- Two jaws of a gripper must open and close evenly. Each carries one of these toothed bars, and both bars engage one pinion between them.
- Datum: the middle of the jaw, along its travel. The pinion's centre is 78 mm away with the jaws shut and 108 mm away when open.
- Pinion: module 1.5, 32 teeth, 20° pressure angle, 15 mm wide.
- The bar lies against the jaw's flat side, which is 22.5 mm from the pinion's centre, measured across the travel.
- Two M6 screws pass through it into the jaw, 10 mm either side of the datum.
- With the jaws shut, the opposite jaw begins 123 mm from the datum, beyond the pinion.
- Tooth force: 375 N.
- Twelve a year.

The pinion's pitch radius is 1.5 × 32 / 2 = 24 mm. The jaw's side lies one module inside that, exactly at the tips of the rack's teeth. The toothed face can therefore lie straight on the jaw, and no packing sets the mesh.

The pinion meets the bar between 78 and 108 mm from the datum. Twelve tooth gaps, centred from 65 to 117 mm, cover that travel with at least 8 mm to spare at either end. The bar stops at 121 mm, 2 mm short of the opposite jaw.

I use 15.875 mm square C45 bar, slightly wider than the pinion, so the full tooth width works. Under 375 N a tooth bends to about 35 MPa, so the teeth need no hardening for strength. The bar is sawn to 146 mm, toothed along one face and drilled 6.6 mm for its two screws.

The part in CadQuery (millimetres):

```python
"""Rack. Its pitch line is the x axis and its teeth point to -y."""

import math
import cadquery as cq

CLEAR = {5: 5.5, 6: 6.6, 8: 9, 10: 11}  # clearance holes, ISO 273
JAW_SHUT = 78
JAW_OPEN = 1
FINGER_IN = 10
MODULE_M = 1.5
RACK, RACK_X, RACK_GAPS = 15.875, (-121, 25), range(-8, 4)
TOOTH = math.pi * MODULE_M
RACK_MID = -JAW_SHUT - JAW_OPEN  # a gap stands at the pinion when each jaw is 1 mm open
PRESSURE = math.radians(20)

mouth, root = (TOOTH / 4 + depth * math.tan(PRESSURE) for depth in (MODULE_M, -1.25 * MODULE_M))
profile = [(RACK_X[0], -MODULE_M)]
for k in RACK_GAPS:
    x = RACK_MID + k * TOOTH
    profile += [
        (x - mouth, -MODULE_M),
        (x - root, 1.25 * MODULE_M),
        (x + root, 1.25 * MODULE_M),
        (x + mouth, -MODULE_M),
    ]
profile += [
    (RACK_X[1], -MODULE_M),
    (RACK_X[1], RACK - MODULE_M),
    (RACK_X[0], RACK - MODULE_M),
]

rack = (
    cq.Workplane("XY")
    .polyline(profile)
    .close()
    .extrude(RACK / 2, both=True)
    .copyWorkplane(cq.Workplane("XZ", origin=(0, -MODULE_M, 0)))
    .pushPoints([(side * FINGER_IN, 0) for side in (-1, 1)])
    .hole(CLEAR[6])
)

result = rack
```
